A flooded outer-rotor motor drives a boat's propeller. This part holds the motor's windings and its two ball bearings in the pod. One a year, under water.

Datum: the motor's axis and the rear face of the pod's wall; z runs aft.
- The wall is 4 mm thick, with a 13.3 mm centre hole and four M3 x 10 screws from the front on a 20 mm circle at 45°. Behind it is a 28.6 mm recess, 6 mm deep.
- The stator has an 11.04 mm bore, is 14 mm long and seats at z 9. Its windings stand out 2 mm at each end.
- The rotor's magnets leave a 23.6 mm bore, and its bell's edge is at z 8.
- The bearings are 4 x 9 x 4 mm, with outer faces at z -3 and z 25.
- A 5.5 mm cable is threaded through 9.7 mm above the axis, on -y. Its three cores then lie there in a silicone sleeve, 5 mm inside and 5.76 mm outside.
- Thrust reaches 22 N and torque 0.15 N m.

Two bearing seats and the stator's seat have to run true to each other, which is lathe work. 6061 turns cleanly and leads the windings' heat into the water.

The tube's outside, 11 mm for the stator, is cut together with the rear bearing seat. The part is then held by that tube in a collet for the pilot and the front seat. Both seats are J7, 8.993 to 9.008 mm, a light transition fit; the program draws the lower limit. Between them the bore is 7.8 mm, which leaves a 0.6 mm shoulder behind each outer ring and keeps clear of the inner one.

The flange is 28 mm across and 6 mm thick, so an M3 x 10 screw through the wall fills its thread. It ends 1 mm short of the windings and 2 mm short of the bell. A 13 mm step carries the stator's shoulder at z 9.

The cable's 5.8 mm hole just fits between the 13 mm pilot and the rim.

The part in OpenSCAD (millimetres):

```openscad
// Motor base. z = 0 is the face that seats in the pod.

$fn = 96;
eps = 0.01;

wire_way_r = 9.7;
arm_angles = [45, 135, 225, 315];
base_d = 28;
base_t = 6;
base_pilot_d = 13;
base_pilot_l = 3;
base_pcd = 20;
base_screw_d = 3;
base_wire_hole = 5.8;
base_tube_d = 11;
base_l = 25;
base_shoulder = 9;
base_bore = 7.8;
bearing_w = 4;
bearing_seat = 8.993;

// Half the section of a round piece, as (radius, z).
base_outline = [
    [0, -base_pilot_l],
    [base_pilot_d / 2 - 0.4, -base_pilot_l],
    [base_pilot_d / 2, 0.4 - base_pilot_l],
    [base_pilot_d / 2, 0],
    [base_d / 2, 0],
    [base_d / 2, base_t],
    [base_pilot_d / 2, base_t],
    [base_pilot_d / 2, base_shoulder],
    [base_tube_d / 2, base_shoulder],
    [base_tube_d / 2, base_l - 0.5],
    [base_tube_d / 2 - 0.2, base_l],
    [0, base_l]
];

module base() {
    difference() {
        rotate_extrude() polygon(base_outline);

        // Bore
        translate([0, 0, -base_pilot_l - eps])
            cylinder(d = base_bore, h = base_pilot_l + base_l + 2 * eps);

        // Bearing seats, one at each end
        translate([0, 0, -base_pilot_l - eps])
            cylinder(d = bearing_seat, h = bearing_w + eps);
        translate([0, 0, base_l - bearing_w])
            cylinder(d = bearing_seat, h = bearing_w + eps);

        // Screws
        for (angle = arm_angles)
            rotate([0, 0, angle])
                translate([base_pcd / 2, 0, -eps])
                    cylinder(d = base_screw_d, h = base_t + 2 * eps);

        // Wire hole
        translate([0, -wire_way_r, -eps])
            cylinder(d = base_wire_hole, h = base_t + 2 * eps);
    }
}

base();
```
